A servo motor's shaft, 20,000 a year, carries 3.82 N m peak, 196 N sideways at z -24 and 68 N thrust rearward, with z measured rearward from the mounting face. From its tip at z -34 it offers a 14 h6 end with a 5 x 5 x 20 key, a track for a 20 mm lip seal at z -5.5 to -0.5, a seat for a locating 20 mm bearing at z 1.5 to 10.5, one for a rotor core of 22 mm bore at z 18.5 to 57.5, and one for a 12 mm bearing at z 65 to 75. An encoder hub of 8 mm bore, 13.5 mm long, slides for adjustment from z 90.5 and is locked by an M3 set screw 10 mm behind its front face; hub and core sheets, which have 3 mm wide tabs, must line up with the key.

Everything goes on from one end or the other, so the diameters fall both ways from a 24 mm collar between front bearing and core.

- C45 is turned, hardened under the seal, then ground between centres. Bending stress peaks where the keyway ends: 32 x 196 x 12.5 / (π x 11³) = 19 MPa on the 11 mm left. A 0.8 mm fillet eases the shoulder.
- The bearing seats are 0.01 mm over size and the core's seat 0.03 mm, for press fits.
- A 19 mm groove before the front bearing takes a circlip, which with the collar fixes the shaft both ways.
- The seal's track is induction hardened from z -5.5 to -0.5, to at least 45 HRC and still 0.3 mm deep once ground: C45 that is only turned and ground stays well under 30 HRC, and the lip would wear a groove in it. The circlip's groove begins only 0.7 mm behind, so it is turned after the hardening, which could overheat and crack its edge.
- Reliefs beside the ground seats let the wheel run out, so the rings sit square.
- The keyway is open at the tip, 3 mm deep and 0.03 mm narrow, to hold the key tight.
- Keyway, 3.04 mm tab groove and the hub's flat are milled from one side in one set-up, so they line up.
- The hub's stub is 7.98 mm, a sliding fit, and the flat is 7 mm long to allow for adjustment.

The part in CadQuery (millimetres):

```python
"""Shaft."""

import math
import cadquery as cq

LEAD_IN = 0.5
STACK_AT = 20.5
SHEET, SHEETS = 0.35, 100
STACK = SHEET * SHEETS
FRONT_BEARING = (20, 25.5, 32.5, 37, 9)  # 6904: bore, over the inner ring, inside the outer ring, outside, width
FRONT_BEARING_AT = 1.5
RETAINER_AT = FRONT_BEARING_AT + FRONT_BEARING[4]
REAR_AT, REAR_L = STACK_AT + STACK, 24.5
REAR_BEARING = (12, 18.4, 26.4, 32, 10)  # 6201
REAR_BEARING_AT = 9.5
CORE_BORE = 22
TAB_W = 3
TAB_PLAY = 0.04
TAB_GROOVE_AT = 9.8
PLATE_T = 2
TIP_AT, SHOULDER_AT, END_D, END_FILLET = -34, -8, 14, 0.8
KEY_W, KEY_L, KEYWAY_DEEP = 5, 20, 3
KEYWAY_W = KEY_W - 0.03  # P9: the key sits tight
CENTRE_D = 3.2
TRACK_D = 19.97  # under the seal's lip: induction hardened to at least 45 HRC, then ground
CLIP_GROOVE_D = 19
CLIP_SLOT = 1.3
BEARING_GRIP, CORE_GRIP = 0.01, 0.03  # all three seats are ground: k5 for the bearings, p6 for the core
SHAFT_COLLAR_D, NECK_D, TAIL_D, STUB_D, STUB_FLAT = 24, 16, 10.4, 7.98, 3.5
RELIEF_W, RELIEF_DEEP = 1.5, 0.25  # run-out for the grinding wheel
ENCODER_AT = REAR_AT + REAR_L
HUB_AT = 10.5
HUB_L = 13.5
HUB_BORE = 8
HUB_SCREW_AT = 10
TAIL_AT = ENCODER_AT + HUB_AT + HUB_L


def slope(depth, angle):
    return depth * math.tan(math.radians(angle))


CORE_AT = STACK_AT - PLATE_T
NECK_AT = REAR_AT + PLATE_T + 1
REAR_JOURNAL_AT = REAR_AT + REAR_BEARING_AT
TAIL_FROM = REAR_JOURNAL_AT + REAR_BEARING[4] + 1
STUB_AT = ENCODER_AT + HUB_AT
FRONT_STEPS = [(END_D, TIP_AT, SHOULDER_AT), (TRACK_D, SHOULDER_AT, FRONT_BEARING_AT), (FRONT_BEARING[0] + BEARING_GRIP, FRONT_BEARING_AT, RETAINER_AT)]
REAR_STEPS = [(CORE_BORE + CORE_GRIP, CORE_AT, NECK_AT), (NECK_D, NECK_AT, REAR_JOURNAL_AT), (REAR_BEARING[0] + BEARING_GRIP, REAR_JOURNAL_AT, TAIL_FROM),
              (TAIL_D, TAIL_FROM, STUB_AT), (STUB_D, STUB_AT, TAIL_AT)]
FRONT_GROOVES = [(CLIP_GROOVE_D, FRONT_BEARING_AT - CLIP_SLOT, CLIP_SLOT), (FRONT_BEARING[0] - 2 * RELIEF_DEEP, RETAINER_AT - RELIEF_W, RELIEF_W)]
REAR_GROOVES = [(CORE_BORE - 2 * RELIEF_DEEP, CORE_AT, RELIEF_W / 2), (REAR_BEARING[0] - 2 * RELIEF_DEEP, REAR_JOURNAL_AT, RELIEF_W), (HUB_BORE - 2 * RELIEF_DEEP, STUB_AT, RELIEF_W)]


def rim(body, d, z):
    return body.edges("%CIRCLE").filter(lambda e: abs(e.radius() - d / 2) < 0.001 and abs(e.Center().z - z) < 0.001)


shaft = cq.Workplane("XY", origin=(0, 0, RETAINER_AT)).circle(SHAFT_COLLAR_D / 2).extrude(CORE_AT - RETAINER_AT)
for d, start, end in FRONT_STEPS[::-1] + REAR_STEPS:
    shaft = shaft.union(cq.Workplane("XY", origin=(0, 0, start)).circle(d / 2).extrude(end - start))
shaft = rim(shaft, END_D, SHOULDER_AT).fillet(END_FILLET)
for d, z in [*((d, start) for d, start, _ in FRONT_STEPS[:2]), *((d, end) for d, _, end in REAR_STEPS)]:
    shaft = rim(shaft, d, z).chamfer(LEAD_IN)
for d, start, width in FRONT_GROOVES + REAR_GROOVES:
    shaft = shaft.cut(cq.Workplane("XY", origin=(0, 0, start)).circle(SHAFT_COLLAR_D).circle(d / 2).extrude(width))
for z, inward in [(TIP_AT, 1), (TAIL_AT, -1)]:
    shaft = shaft.cut(cq.Solid.makeCone(CENTRE_D / 2, 0, slope(CENTRE_D / 2, 60), cq.Vector(0, 0, z), cq.Vector(0, 0, inward)))  # centre holes
shaft = shaft.cut(
    cq.Workplane("YZ", origin=(END_D / 2 - KEYWAY_DEEP, 0, TIP_AT))
    .slot2D(2 * KEY_L + KEYWAY_W, KEYWAY_W, 90)  # keyway, open at the tip
    .extrude(KEY_W)
)
shaft = shaft.cut(
    cq.Workplane("YZ", origin=(TAB_GROOVE_AT, 0, NECK_AT))
    .slot2D(2 * (NECK_AT - STACK_AT) + TAB_W + TAB_PLAY, TAB_W + TAB_PLAY, 90)  # for the tabs of the core
    .extrude(TAB_W)
)
flat_l = 2 * (HUB_L - HUB_SCREW_AT)
shaft = shaft.cut(
    cq.Workplane("XY", origin=(STUB_FLAT, 0, TAIL_AT - flat_l))
    .box(2, STUB_D, flat_l, centered=(False, True, False))  # for the hub's set screw
)

result = shaft
```
